Wanted: the wheel of a small water pump that both cleans and propels a pool robot. It should move about 1.8 L/s at 2,500 rpm for no more than 0.076 N m, turning anticlockwise seen from above. Now and then it runs backward for 4 s.

Datum is the top of a 12 mm washer on the upright motor shaft. From there the shaft is 4 mm in diameter with a flat 1.5 from its axis. An M3 thread starts 8.5 up, and the shaft ends 16 up. An M3 lock nut, 4 high, is to be used.

Water comes from below through an eye of 35 mm diameter. The casing's floor round it is 6.7 up, and the casing may rise by 0.1. Posts in the casing leave 57.7 mm of free diameter, and the ceiling is 41.8 up. Grit of up to 0.18 mm passes. 30,000 a year.

The flow is large for the torque, so this is an open radial wheel with wide passages: 48 mm across, with six vanes 14.8 mm high. It leaves almost 5 mm to the casing's posts.

In the eye, 1.8 L/s through about 880 mm² rises at 2.05 m/s, while a vane at the eye's edge moves at 4.6. The water thus arrives at about 24°, and the vanes start at about that angle. They sweep back through 104° to a radius of 23 mm, which keeps the torque down. Over the eye their leading edges are raked and bevelled. Their lower edges run 1 mm above the casing's floor.

Glass-filled PP holds its shape in water and moulds cheaply. Vanes, hub and bore come from one mould half. The bore has a flat to match the shaft, so the nut only clamps. The nut sits in a well 10.5 mm above the washer, where 5.5 mm of thread are left for it.

The model, in CadQuery:

```python
"""Impeller. Open radial wheel; it turns anticlockwise, seen from above. Over the eye each vane's leading edge is raked back and bevelled.
Z is up, and the top of the washer that the wheel stands on is at z = 114.5."""

import math
import cadquery as cq

DEEP_DRAFT = 0.6  # on ribs, bores and tall thin walls
WALL = 2.5
SHAFT_D, SHAFT_FLAT, SHAFT_Z = (5, 4, 3), 1.5, (113.5, 123, 130.5)  # the shoulder, the M3 thread begins, the end
IMPELLER_R, IMPELLER_Z, VANES = 24, (122.2, 137), 6
VANE_LINE = [(11, 0), (17.5, -54), (23, -104)]  # radius and bearing; it meets the water in the eye at about 25 degrees
VANE_T, HUB_FLARE = 1.6, 6  # a vane's thickness at its root, and the radius from the hub into the disc


def slope(degrees):
    return math.tan(math.radians(degrees))


def polar(r, degrees):
    return r * math.cos(math.radians(degrees)), r * math.sin(math.radians(degrees))


def upright(origin, along):
    """A vertical workplane: x runs along the given direction, y is up."""
    return cq.Workplane(cq.Plane(origin, along, along.cross(cq.Vector(0, 0, 1))))


def turned(points, rounds=()):
    """A section of (r, z) points turned about Z; rounds are (index of a point, radius)."""
    section = cq.Sketch().polygon([*points, points[0]])
    for k, radius in rounds:
        section = section.reset().vertices(cq.selectors.NearestToPointSelector((*points[k], 0))).fillet(radius)
    return cq.Workplane("XZ").placeSketch(section.reset()).revolve(360, (0, 0, 0), (0, 1, 0))


IMPELLER_FOOT, IMPELLER_SEAT = SHAFT_Z[0] + 1, SHAFT_Z[1] + 2  # on the washer, and under the nut

low, high = IMPELLER_Z
line = [cq.Vector(*polar(*point)) for point in VANE_LINE]
arc = cq.Edge.makeThreePointArc(*line)
chord, tail, root = line[1] - line[0], arc.tangentAt(1), high + 0.5
centre, radius = arc.arcCenter(), arc.radius()
lean = (root - low) * slope(DEEP_DRAFT)
tip = VANE_T / 2 - lean  # half the thickness at the free edge

# A drafted wall along the arc, clockwise from the eye
blade = (
    upright(centre, line[0] - centre)
    .polyline([(radius - VANE_T / 2, root), (radius + VANE_T / 2, root), (radius + tip, low), (radius - tip, low)])
    .close()
    .revolve(math.degrees(arc.Length() / radius), (0, 0, 0), (0, -1, 0))
)
blade = blade.cut(
    upright(line[2], tail).polyline([(-0.1, root), (3, root), (3, low), (-0.1 - lean, low)]).close().extrude(2, both=True)
)  # drafts its end
blade = blade.cut(
    upright(line[0], chord).polyline([(-2, root), (-2, low), (chord.Length, low), (0, root)]).close().extrude(5, both=True)
)
blade = blade.cut(
    turned([(0, low), (VANE_LINE[1][0] + 0.1, low), (VANE_LINE[0][0] + 0.3, root), (0, root)])
)  # the bevel leaves a land

hub = [(0, IMPELLER_FOOT), (4.8, IMPELLER_FOOT), (5.2, low - 1.5), (7.3, IMPELLER_SEAT), (7.6, high)]
well = [(5.5, high + WALL), (5.2, IMPELLER_SEAT), (0, IMPELLER_SEAT)]  # for the nut
impeller = turned(
    [*hub, (IMPELLER_R - 0.05, high), (IMPELLER_R, high + WALL), *well],
    [(4, HUB_FLARE), (7, HUB_FLARE + WALL)],
)
for i in range(VANES):
    impeller = impeller.union(blade.rotate((0, 0, 0), (0, 0, 1), i * 360 / VANES))

key = SHAFT_Z[1] + 0.4
bore_r, flat = SHAFT_D[1] / 2 + 0.02, SHAFT_FLAT + 0.03
spread = (key - IMPELLER_FOOT) * slope(DEEP_DRAFT)
bore = cq.Workplane(
    obj=cq.Solid.makeCone(bore_r + spread, bore_r, key - IMPELLER_FOOT, cq.Vector(0, 0, IMPELLER_FOOT), cq.Vector(0, 0, 1))
).intersect(
    cq.Workplane("XZ")
    .polyline([(-5, IMPELLER_FOOT), (flat + spread, IMPELLER_FOOT), (flat, key), (-5, key)])
    .close()
    .extrude(5, both=True)
)  # keyed by the shaft's flat
thread = cq.Workplane("XY", origin=(0, 0, key)).circle(SHAFT_D[2] / 2 + 0.03).extrude(IMPELLER_SEAT - key)

result = impeller.cut(bore).cut(thread)
```
